- Leads six control wires, 2.5 mm over insulation, behind a switching device, in two groups kept apart.
- Datum: its back, flat on a steel plate, at mid-length. Length 80 mm, as the lid.
- A DIN rail crosses it at mid-length through an opening 18.4 mm wide. The rail's floor has four pockets that can hold the base down: out to 11.2 mm sideways, 11.2 to 13.5 mm along the duct, 2.3 mm deep.
- The snap-on lid is 18 mm wide. Its skirts' inner faces are at ±8.1 mm, their rims 5.3 mm and its underside 7.1 mm from the datum. At both ends, 6 mm long beads of 0.35 mm radius sit on the skirts, 5.8 mm up. A key 4 × 1.2 mm, 1.5 mm high, hangs at mid-length.
- The lid comes off by hand. Cabinet air up to 50 °C; flame-retardant.
- 40,000 a year.

Two open channels with a 1 mm divider keep the groups apart. Each is about 6.2 mm wide and 5.7 mm high, enough for three wires even where the lid's key hangs in.

PA6 V0 suits snap beads that must flex, and it is injection moulded with the parting at the flat back. Above 5 mm the side walls step in to tongues 0.9 mm thick, which stand inside the lid's skirts. Beads of 0.35 mm radius on the tongues sit 6.5 mm up, just above the lid's, so the two pass each other and hold. They are only 6 mm long and at the ends, where a slide in the mould can form them.

Four feet reach 2 mm out into the rail's pockets. At 2.2 mm high they leave 0.1 mm, so the rail still seats on the plate. A slot in the divider takes the key and stops the lid sliding along.

The part in OpenSCAD (millimetres):

```openscad
// Duct base. Two channels; the walls end in tongues that stand inside the lid's skirts.

$fn = 96;
eps = 0.01;

DRAFT = 0.6;
PLAY = 0.2;
SNUG = 0.1;
ROOT_R = 0.4;
RAIL_TROUGH = 27;
RAIL_T = 1.5;
RAIL_R = 0.8;
RAIL_KNEE = RAIL_R + RAIL_T;
RELIEF = 2;  // the floor's bends are cut back over the duct's feet
DUCT_W = 18;
DUCT_L = 80;
DUCT_D = 8.5;
DUCT_WALL = 1.4;
SEAM_D = 5;
SEAM_GAP = 0.3;
SKIRT = 0.9;
DIVIDER = 1;
// at both ends, beads on the base and in the lid snap past each other
SNAP = 0.35;
SNAP_L = 6;
SNAP_Y = -6.5;
SKIRT_X = DUCT_W / 2 - SKIRT;
// keys the lid to the base
KEY_W = 4;
KEY_L = 1.2;
KEY_H = 1.5;

lean = tan(DRAFT);
top = DUCT_D - DUCT_WALL;
side = DUCT_W / 2;
tongue = SKIRT_X - SNAP;
inside = tongue - SKIRT;
foot = (RAIL_TROUGH - RAIL_KNEE + PLAY) / 2;

function xy(p) = [p[0], p[1]];
function unit(v) = v / norm(v);

// The arc of radius r that rounds corner p between its neighbours.
function corner(before, p, after, r) =
    let (a = unit(before - p),
         b = unit(after - p),
         angle = acos(a * b),
         centre = p + unit(a + b) * r / sin(angle / 2),
         start = p + a * r / tan(angle / 2) - centre,
         from = atan2(start[1], start[0]),
         turn = sign(cross(-a, b)) * (180 - angle),
         steps = $fn / 4)
    [for (i = [0:steps]) centre + r * [cos(from + turn * i / steps), sin(from + turn * i / steps)]];

// A polygon from [u, v, corner radius].
module rounded(points) {
    n = len(points);
    polygon([
        for (i = [0:n - 1])
            let (p = points[i])
            each p[2] == 0
                ? [xy(p)]
                : corner(xy(points[(i + n - 1) % n]), xy(p), xy(points[(i + 1) % n]), p[2])
    ]);
}

// A drafted block about (x, z) that narrows from y_from to y_to.
module block(x, z, wide, high, y_from, y_to) {
    h = abs(y_to - y_from);
    translate([x, y_from, z])
        rotate([y_to < y_from ? 90 : -90, 0, 0])
            linear_extrude(height = h, scale = [1 - 2 * h * lean / wide, 1 - 2 * h * lean / high])
                square([wide, high], center = true);
}

// Four round beads along the duct, at its ends.
module snap_beads(x, y) {
    for (i = [1, -1], j = [1, -1])
        translate([i * x, y, j * (DUCT_L - SNAP_L) / 2])
            cylinder(r = SNAP, h = SNAP_L, center = true);
}

module profile() {
    for (i = [0, 1])
        mirror([i, 0])
            rounded([
                [0, 0, 0],
                [0, -top, 0],
                [DIVIDER / 2, -top, 0],
                [DIVIDER / 2 + top * lean, -DUCT_WALL, ROOT_R],
                [inside - top * lean, -DUCT_WALL, ROOT_R],
                [inside, -top, 0],
                [tongue, -top, 0],
                [tongue, -SEAM_D, SEAM_GAP],
                [side - SEAM_D * lean, -SEAM_D, 0],
                [side, 0, 0]
            ]);
}

module base() {
    difference() {
        intersection() {
            union() {
                linear_extrude(height = DUCT_L, center = true)
                    profile();
                snap_beads(tongue, SNAP_Y);
            }
            block(0, 0, 2 * DUCT_W, DUCT_L, 0, -DUCT_D);
        }
        block(0, 0, KEY_W + 2 * eps * lean, KEY_L + PLAY + 2 * eps * lean,
              -top - eps, KEY_H + PLAY - top);
    }
    // Four feet lie under the rail's walls and astride its floor
    for (i = [1, -1], z = [foot, -foot])
        block(i * (DUCT_W + RELIEF - SKIRT) / 2, z,
              RELIEF + SKIRT, RAIL_KNEE - PLAY, 0, SNUG - RAIL_KNEE);
}

base();
```
